- Carries one signal of a pressure die, well under 1 mA, through a glass seal to a circuit board.
- Datum: the glass's front face, where the die sits. Rearward is positive.
- Die: contact hole 0.7 mm across, 0.5 mm deep, ahead of the datum.
- Glass: borosilicate 3.3, from 0 to 3 mm; it must seal to the pin for good. It is fused into a Kovar shell, 7.4 mm inside and 11 mm outside.
- Board: 1.6 mm thick, front face at 22 mm, hole 0.8 mm.
- The four pins stand on a 2.4 x 3.6 mm rectangle, placed within 0.05 mm. In its centre is a 2.0 mm metal tube, and round them a 6.2 mm metal opening. Clearance to either: 0.4 mm.
- Soldered at both ends; -40 to +70 °C.
- 4,000 a year.

A pin sealed in borosilicate glass should shrink nearly as little as the glass does. Kovar wire shrinks about half as much again, 5 against 3.3 millionths per kelvin, and alone would pull away from the glass as it cools. The seal therefore relies on the shell, whose thick Kovar wall shrinks onto the glass and squeezes it round the pins. The squeeze left at the pins is not worked out here: a helium leak test of the first sealed headers, after cycling from -40 to +70 °C, must show that it holds. A cut length of wire needs no other shaping than tumbling.

The die's contact hole sets the diameter. A 0.5 mm wire leaves 0.1 mm all round in the 0.7 mm hole, enough for the 0.05 mm placing error and the plating. A 0.6 mm wire would leave 0.05 mm, with nothing for the plating. The chosen wire clears the centre tube by 0.91 mm and the metal opening by 0.69 mm.

The length is a sum: 0.5 mm in the die, 22 mm to the board, 1.6 mm through it and 0.9 mm beyond for the solder joint, 25 mm in all.

The wire goes into the sealing furnace bare, because the glass bonds to its oxide. Gold plating for soldering follows.

The model, in FreeCAD:

```python
"""Header pin, from its board end at z = 0 forward to the die. The brief's datum, the glass's front face, is at z = 24.5."""

import FreeCAD as App
import Part
from FreeCAD import Vector

LEAD_D = 0.5
LEAD_L = 25

result = Part.makeCylinder(LEAD_D / 2, LEAD_L)
Part.show(result)
```
